A robot cart is fixed to the floor by two of these, 588 mm apart. Please design the shaft; 500 are needed a year.

Heights are from the floor.
- Floor plate: 19 mm thick, with a 5/8-18 UNF thread. The thread is 13 mm deep in a hole drilled 15.2 deep, with a drill's conical floor, a 6 mm drain through the floor's middle and a 17 mm countersink at its mouth.
- Cart: two split clamps with 16 mm bores, centred at 184 and 347 mm, each 30 mm high and gripping on its middle 16 mm. They slide freely on the shaft when open.

The cart arrives up to 5 mm aside, and its height varies by 5 mm. The operator turns the shaft from above with a 13 mm socket. For travel it is drawn up and clamped.

The arm's peak torque puts 640 N sideways on each shaft at the lower clamp; the worst lift is 1.3 kN. Coolant and chips lie on the floor.

Since the clamps may grip at any height, the shaft is a plain bar with no collar or neck. Bright 15.875 mm bar in stainless 420, bought tempered, is already the thread's full diameter and slides in the 16 mm bores. Only its ends are machined, and it is then passivated.

- **Tip:** a cone that starts at 6.5 mm. In a 17 mm countersink it finds the hole from 5 mm aside. It has the drill's angle, so it seats on the hole's floor. A plain end, 14 mm in diameter, leads the thread in.
- **Thread:** it runs 3 mm past the plate's top, so the tip seats before the thread ends.
- **Top:** a 13 mm hexagon, 12 mm long. Its corners measure 15 mm, so it fits inside the bar and passes the clamps.

Between plate and clamp there are 157 mm. Held at both ends, the shaft sees 640 x 0.157 / 2 = 50 N m, about 180 MPa at the thread's core. The top stands at 398 mm, which leaves 24 mm of plain bar above the upper clamp.

The part in build123d (millimetres):

```python
"""Docking shaft. Its hexagon takes a 13 mm socket from above. It has no neck and no collar: it is screwed home on its tip, and the two clamps then grip it at whatever height the floor gives."""

from build123d import *

DOCK_D = 15.875
DOCK_TOP = 398
DOCK_PLATE_T = 19.05
DOCK_PITCH = 1.411
DOCK_CORE = 14.5
DOCK_TAPPED = 13
DOCK_DRILLED = 15.2
DOCK_TIP = 6.5
DOCK_DOG = 14
DOCK_RUN_OUT = 3
DOCK_HEX = 13
DOCK_HEX_L = 12


def bevelled(corners):
    """An outline from (x, y) corners; a third number chamfers that corner."""
    out = []
    for before, corner, after in zip([corners[-1], *corners], corners, [*corners[1:], corners[0]]):
        here = Vector(corner[:2])
        out += [here + (Vector(other[:2]) - here).normalized() * corner[2] for other in (before, after)] if len(corner) > 2 else [here]
    return [(p.X, p.Y) for p in out]


def half_section(corners):
    with BuildSketch(Plane.XZ) as half:
        Polygon(*bevelled([(d / 2, *rest) for d, *rest in corners]), align=None)
    return half.sketch


def turned(*corners, mode=Mode.ADD):
    """Revolves a half section about z: corners are (diameter, z) or (diameter, z, chamfer)."""
    return revolve(half_section(corners), Axis.Z, mode=mode)


DOCK_THREAD = (DOCK_PLATE_T - DOCK_TAPPED + 1.5 * DOCK_PITCH, DOCK_PLATE_T + DOCK_RUN_OUT)


def dock_profile():
    """The shaft's corners from its tip to its thread. The tip has the drill's cone, on which it seats."""
    seat = lambda d: (d, DOCK_PLATE_T - DOCK_DRILLED - 0.3 * (DOCK_CORE - d))
    return [seat(DOCK_TIP), seat(DOCK_DOG), (DOCK_DOG, DOCK_THREAD[0]), (DOCK_D, DOCK_THREAD[0] + (DOCK_D - DOCK_DOG) / 2)]


with BuildPart() as shaft:
    turned((0, dock_profile()[0][1]), *dock_profile(), (DOCK_D, DOCK_TOP, 1.4), (0, DOCK_TOP))
    with BuildSketch(Plane.XY.offset(DOCK_TOP)):
        Circle(DOCK_D)
        RegularPolygon(DOCK_HEX / 2, 6, major_radius=False, mode=Mode.SUBTRACT)
    extrude(amount=-DOCK_HEX_L, mode=Mode.SUBTRACT)

result = shaft.part
```
